A toothed belt pulls a sliding tray, and its two cut ends must be joined to the tray's carrier. Design the piece that holds them; 450 a year are needed. Datum: the middle of the rail carriage's face, x along the belt, y out from the face, z up (mm).

- The carrier has a slot from z 2.8 to 7.4, 8.5 deep from the face, open at both ends at x ±17. The carriage's face closes its back. Above the slot the carrier's end faces are free and flat up to z 12, where its rounded corners begin.
- Belt: 2 mm pitch, 6 wide, centred at y 5. The roots of its teeth run at z 4.84; the teeth are 0.75 high and point down, the back is 0.63 thick.
- The motor pulls with up to 35 N, either way.
- A fitter lays the belt in by hand, and must be able to change it.

Both belt ends lie in one channel and are held by their own teeth, so there is nothing to clamp or glue. Nineteen grooves at 2 mm pitch give each end nine teeth. The outermost groove runs out through the grip's end, so its tooth has no ridge to pull on, and eight teeth hold. At 35 N the ridges between the grooves, 0.8 mm wide, see 35 / (8 x 0.8 x 6) = 0.9 MPa in shear.

The channel is open at the front, where the belt goes in. Pushed into the carrier's slot, the grip has its open side closed by the slot's floor, 0.1 mm away, so the belt can't slip out.

At both ends a lip 1.55 mm thick stands 2 mm above the body and lies against the carrier's end face, which carries the pull without a screw. In shear that is 35 / (1.55 x 8.4) = 2.7 MPa. Bending at the lip's root is more, as the push lands about 1.05 mm above it: 6 x 35 x 1.05 / (8.4 x 1.55 x 1.55) = 11 MPa, still well below the 40 MPa or so of a common printing resin.

The grooves are 1.2 mm wide, with 0.05 mm of play round the body, which is work for resin printing.

CAD program (OpenSCAD, mm):

```openscad
// Belt grip. Seats nine teeth of each end of the belt; eight of them bear the pull. The carrier closes its slot, and its lips lie against the carrier's ends.
// Origin: the middle of the rail carriage's face. Here y points into the carriage, so what the brief puts at y 5 lies at y = -5.

$fn = 96;
eps = 0.01;

PULLEY_D = 9.68;
BELT_BACK = 0.63;
BELT_TOOTH = 0.75;
BELT_SLOT = [2.8, 7.4];
BELT_SLOT_DEEP = 8.5;

inner = BELT_SLOT[0];
outer = BELT_SLOT[1];
r = PULLEY_D / 2;
front = 0.1 - BELT_SLOT_DEEP;

// A box between limits.
module block(x, y, z) {
    translate([x[0], y[0], z[0]])
        cube([x[1] - x[0], y[1] - y[0], z[1] - z[0]]);
}

// The toothed belt, open at the front and at both ends.
module belt() {
    block([-18.6 - eps, 18.6 + eps], [front - eps, -1.7], [r, r + BELT_BACK + 0.1]);

    // The outermost teeth run out through the ends.
    for (x = [-18 - eps, each [-18:2:18], 18 + eps])
        block([x - 0.6, x + 0.6], [front - eps, -1.7], [r - BELT_TOOTH, r + eps]);
}

difference() {
    block([-18.6, 18.6], [front, 0], [inner + 0.05, outer + 2]);
    block([-17.05, 17.05], [front - eps, eps], [outer - 0.05, outer + 2 + eps]);
    belt();
}
```
